The greased elbow reducer of a bar robot is driven by a belt pulley on an 8 mm shaft at up to 4,200 rpm, and this part closes the reducer, carries the shaft's inner bearing and takes the reducer's axial pull on it. Measured outward from the reducer's input face, the reducer offers a 48 mm pilot 5 mm high and a 79 mm flange, 8 mm thick, with eight M4 clearance holes on a 71 mm circle, one of them in the belt's direction, over threads 9 mm deep; the sealed bearing (8 × 19 × 6 mm) starts at 7 mm, and the pulley at 19 mm. A cap with the outer bearing joins at 15 mm, centred on 38 mm, by three M3 screws at 23.5 mm radius, 75, 180 and 285° from the belt's direction; 50 are needed a year.

Everything here shares one axis, so the part is turned from 6061-T6 bar. The bearing seat and the cap's 38 mm pilot are cut in one chucking, which keeps the shaft's two bearings in line. The reducer's seat follows in jaws bored to the rim.

The reducer's side has a 48 mm socket with an O-ring gland 1.2 mm deep round its mouth, which keeps the grease in. Behind it, a lip 1.5 mm thick with a 16 mm hole stops the bearing's outer ring and takes the axial pull. The seat is 18.99 mm for a 19 mm bearing, so the ring is pressed in.

The flange matches the reducer's 79 mm and is 8 mm thick: M4 × 25 screws pass 8 + 8 mm and use all 9 mm of thread. The hub is 56 mm across, to give the three M3 threads their wall. The pilot ends at 17.5 mm, 1.5 mm short of the pulley.

The part in FreeCAD (millimetres):

```python
"""Input housing. Closes the elbow reducer and carries the inner bearing of its pulley shaft; its lip takes the wave generator's pull"""

import math
import FreeCAD as App
import Part
from FreeCAD import Vector


def polar(r, angle):
    return r * math.cos(math.radians(angle)), r * math.sin(math.radians(angle))


def bolt_circle(d, count):
    return [polar(d / 2, 360 * k / count) for k in range(count)]


LEAD = 0.5
CLEAR = {2.5: 2.9, 3: 3.4, 4: 4.5, 5: 5.5, 6: 6.6, 8: 9, 10: 12, 12: 14}  # clearance holes
SLIP = 0.02
SIZE_17 = {"od": 79, "pcd": 71, "screw": 4, "count": 8, "pilot": 48, "spigot": 5}
GLAND_DEPTH = 1.2
GLAND_WIDTH = 2.1
INPUT_BEARING = {"bore": 8, "od": 19, "width": 6, "shaft": 7.99, "seat": 18.99}  # one ring is pressed on the bench, and stays tight at 60 C; the other slides
INPUT_FLANGE, INPUT_HUB, INPUT_PILOT, INPUT_LIP_D = 8, (56, 15), (38, 17.5), 16  # from the reducer's flange; diameter and end
INPUT_SEATS = (7, 31)
CAP_SCREWS = [polar(23.5, a) for a in (75, 180, 285)]


def bore(part, d, mouth, floor, points=((0, 0),), lead=0):
    """Holes along Z, with a lead-in chamfer at the mouth."""
    way = Vector(0, 0, 1 if floor > mouth else -1)
    tools = []
    for u, v in points:
        start = Vector(u, v, mouth)
        tools.append(Part.makeCylinder(d / 2, abs(floor - mouth), start, way))
        if lead:
            tools.append(Part.makeCone(d / 2 + lead, d / 2 - lead, 2 * lead, start, way))
    return part.cut(tools)


def reducer_socket(part, r, face):
    """The seat of a reducer's input pilot, with the gland of its O-ring."""
    part = bore(part, r["pilot"] + 2 * GLAND_WIDTH, face, face + GLAND_DEPTH)
    return bore(part, r["pilot"], face + GLAND_DEPTH, face + r["spigot"] + 0.5, lead=0.3)


(hub, face), (pilot, end) = INPUT_HUB, INPUT_PILOT
r = (pilot - SLIP) / 2
fillet = 1

# A profile of (radius, height) revolved about Z, with the fillet at the foot of the hub
points = [
    (hub / 2, INPUT_FLANGE + fillet),
    (hub / 2, face),
    (r, face),
    (r, end - LEAD),
    (r - LEAD, end),
    (0, end),
    (0, 0),
    (SIZE_17["od"] / 2, 0),
    (SIZE_17["od"] / 2, INPUT_FLANGE),
    (hub / 2 + fillet, INPUT_FLANGE),
]
outline = [Vector(x, 0, z) for x, z in points]
u, v = polar(fillet, 225)
middle = Vector(hub / 2 + fillet + u, 0, INPUT_FLANGE + fillet + v)
arc = Part.Arc(outline[-1], middle, outline[0]).toShape()
profile = Part.Face(Part.Wire(Part.makePolygon(outline).Edges + [arc]))
housing = profile.revolve(Vector(0, 0, 0), Vector(0, 0, 1), 360)

housing = reducer_socket(housing, SIZE_17, 0)
housing = bore(housing, INPUT_BEARING["seat"], end, INPUT_SEATS[0], lead=LEAD)
housing = bore(housing, INPUT_LIP_D, 0, end)
housing = bore(housing, CLEAR[SIZE_17["screw"]], 0, INPUT_FLANGE, bolt_circle(SIZE_17["pcd"], SIZE_17["count"]))
housing = bore(housing, 3, face, face - 8, CAP_SCREWS)

result = housing.removeSplitter()
Part.show(result)
```
